A driver's push-on receptacle for 2.8 x 0.5 tabs (IEC 61210) plugs on here from above, with 53 N in either direction and only pulses of a few amps. Heights are from the heat sink and x from the blade's centre line: a plastic block, x = ±2.4 and z = 3 to 15, is moulded round the lower part, the case's top is at z = 17 with a 3.1 x 0.8 slot, and nothing may stand above z = 27. Inside the case an AWG 26 lead arrives from the -x side and has to be soldered on clear of the block. Each module has four, so 400,000 a year.

Brass C260 strip, 0.5 thick, gives the standard blade directly and solders well. It is stamped in a progressive die and nickel plated. The tip is at z = 24, which leaves 7 for the receptacle. Its corners are cut by 0.7, and both faces are ground to a 10 degree lead-in.

The plug's force is taken in the plastic. Below z = 13 the blade widens to 3.2, and plastic fills a 1.6 hole through it. That plug alone, in double shear, sees 53 / (2 x 2.0) = 13 MPa. The brass beside the hole is 0.8 mm² and sees 66 MPa.

For the lead, a tail 2.4 high runs out to x = -5, 2.6 beyond the block, with a 0.8 eye. Since it lies in the plane of the blade, the tab needs no bend.

CAD program (OpenSCAD, mm):

```openscad
// Signal tab.

$fn = 96;
eps = 0.01;

TAB_W = 2.8;
TAB_T = 0.5;
TAB_TOP = 24;
TAB_CHAMFER = 0.7;
BEVEL = 10;  // degrees of the lead-in on both faces
BEVEL_L = 0.6;  // length of the lead-in
TAB_HOLE = 1.2;
TAB_HOLE_Z = 22.2;

// the part that is moulded in
STEM_W = 3.2;
ROOT_Z = 7.5;
SHOULDER_Z = 13;
ANCHOR_D = 1.6;
ANCHOR_Z = 11;

// solder tail
TAIL_L = 5;
TAIL_W = 2.4;
EYE_D = 0.8;
TAIL_Z = ROOT_Z + TAIL_W / 2;

// diameter, x, z
TAB_HOLES = [
    [TAB_HOLE, 0, TAB_HOLE_Z],
    [ANCHOR_D, 0, ANCHOR_Z],
    [EYE_D, TAIL_W / 2 - TAIL_L, TAIL_Z]
];

module blade() {
    polygon([
        [-TAB_W / 2, ROOT_Z],
        [TAB_W / 2, ROOT_Z],
        [TAB_W / 2, TAB_TOP - TAB_CHAMFER],
        [TAB_W / 2 - TAB_CHAMFER, TAB_TOP],
        [-TAB_W / 2 + TAB_CHAMFER, TAB_TOP],
        [-TAB_W / 2, TAB_TOP - TAB_CHAMFER]
    ]);
}

module profile() {
    difference() {
        union() {
            blade();
            translate([-STEM_W / 2, ROOT_Z]) square([STEM_W, SHOULDER_Z - ROOT_Z]);
            translate([-TAIL_L, ROOT_Z]) square([TAIL_L, TAIL_W]);
        }
        for (h = TAB_HOLES)
            translate([h[1], h[2]]) circle(d = h[0]);
    }
}

// wedge that cuts the lead-in on the +y face
module bevel_cutter() {
    translate([0, 0, TAB_TOP - BEVEL_L])
        rotate([90, 0, 90])
            linear_extrude(2 * TAB_W, center = true)
                polygon([
                    [TAB_T / 2 + eps * tan(BEVEL), -eps],
                    [TAB_T, -eps],
                    [TAB_T, BEVEL_L + eps],
                    [TAB_T / 2 - (BEVEL_L + eps) * tan(BEVEL), BEVEL_L + eps]
                ]);
}

difference() {
    rotate([90, 0, 0]) linear_extrude(TAB_T, center = true) profile();
    bevel_cutter();
    mirror([0, 1, 0]) bevel_cutter();
}
```
